The lid closes the top of a vacuum chamber and carries its pump and drives. Datum: its centre, y to the rear.

- Below: a welded shell, 730 mm inside, 738 mm outside.
- Pump tube, 213 mm bore, welded on at (0, 200).
- Rotary drives at (0, 0) and (190, 0): shafts up to 20 mm, ring seal 46 mm outside, four M6 on a 74 mm circle.
- Six feedthroughs with 25 mm shanks at (200, −230), (110, −285), (−305, 0), (−95, −290), (−240, −190), (280, −120).
- Earth screw M6 at (−40, −280).
- Hung below on vented M6 screws: a heater at (0, ±80); a baffle at 122 mm from the pump's centre, at −10°, 90° and 190°.
- Full air pressure outside, vacuum inside; no thread may leak.
- 12 a year.

Air pressure sets the thickness. A plain 25 mm plate on a 730 mm shell sees 1.24 × 0.101 × (365/25)² = 27 MPa and sinks about 0.4 mm. Three times that stress at the edge of the pump bore is still only about 80 MPa, well under the yield of 304, which I choose because it welds to the shell and outgasses little.

The disc is 750 mm across, which leaves a 6 mm ledge round the shell for stitch welds. The weld that seals runs unbroken round the inside, so no gap there traps air. It is plasma-cut and ground on both faces; every drive and feedthrough seals on the top one with a ring.

Shaft holes are 26 mm and feedthrough holes 25.5 mm. They are drilled in a jig after welding, so weld shrinkage can't move them. All M6 threads are blind, 10 mm deep with the drill stopping at 13 mm. At least 12 mm of metal remains, so none opens a leak. The five in the underside would trap air under plain screws and let it seep into the vacuum, so their screws are vented.

The model, in build123d:

```python
"""Chamber lid."""

import math
from build123d import *

PITCH = {3: 0.5, 4: 0.7, 5: 0.8, 6: 1, 8: 1.25, 10: 1.5, 12: 1.75}
FEED_HOLE = 25.5
LID_EARTH = (-40, -280)
LID_D = 750
LID_T = 25
PUMP_Y = 200
PUMP_BORE = 213
BAFFLE_SCREWS = (122, (-10, 90, 190))
GAUGE_AT, VENT_AT, RELIEF_AT, ROUGH_AT = ((200, -230), (110, -285)), (-95, -290), (-240, -190), (280, -120)
STAGE_BORE = 26
STAGE_CIRCLE = 74
HEATER_FEED = (-305, 0)
HEATER_LEGS = 160
SCREEN_ARM = 190
Z = Vector(0, 0, 1)
RISING, SINKING = (Align.CENTER, Align.CENTER, Align.MIN), (Align.CENTER, Align.CENTER, Align.MAX)


def at(x=0, y=0, z=0, way=Z):
    """A place whose own z points along way: out of the metal, for a hole."""
    return Plane((x, y, z), z_dir=way).location


def polar(r, degrees):
    return r * math.cos(math.radians(degrees)), r * math.sin(math.radians(degrees))


def circle(d, count, z=0, start=0, way=Z, centre=(0, 0)):
    return [Pos(*centre) * at(*polar(d / 2, start + 360 * k / count), z, way) for k in range(count)]


def boss(places, d, height):
    with Locations(*places):
        Cylinder(d / 2, height, align=RISING)


def drill(places, d, depth):
    with Locations(*places):
        Cylinder(d / 2, depth, align=SINKING, mode=Mode.SUBTRACT)


def tap(places, d, depth):
    """Blind tapped holes, drilled three pitches deeper than the thread."""
    drill(places, d, depth)
    drill(places, round(d - PITCH[d], 1), depth + 3 * PITCH[d])


SCREEN_PLACE = Pos(SCREEN_ARM, 0)


def baffle_screws(z, way=Z):
    return [at(*polar(BAFFLE_SCREWS[0], a), z, way) for a in BAFFLE_SCREWS[1]]


with BuildPart() as piece:
    boss([at()], LID_D, LID_T)
    drill([at(0, PUMP_Y, LID_T)], PUMP_BORE, LID_T)
    drill([at(z=LID_T), SCREEN_PLACE * at(z=LID_T)], STAGE_BORE, LID_T)
    drill([at(*p, LID_T) for p in (*GAUGE_AT, HEATER_FEED, VENT_AT, RELIEF_AT, ROUGH_AT)], FEED_HOLE, LID_T)
    tap([at(*LID_EARTH, LID_T), *(place * p for place in (Location(), SCREEN_PLACE) for p in circle(STAGE_CIRCLE, 4, LID_T, 45))], 6, 10)
    tap(circle(HEATER_LEGS, 2, 0, 90, -Z) + [Pos(0, PUMP_Y) * p for p in baffle_screws(0, -Z)], 6, 10)

result = piece.part
```
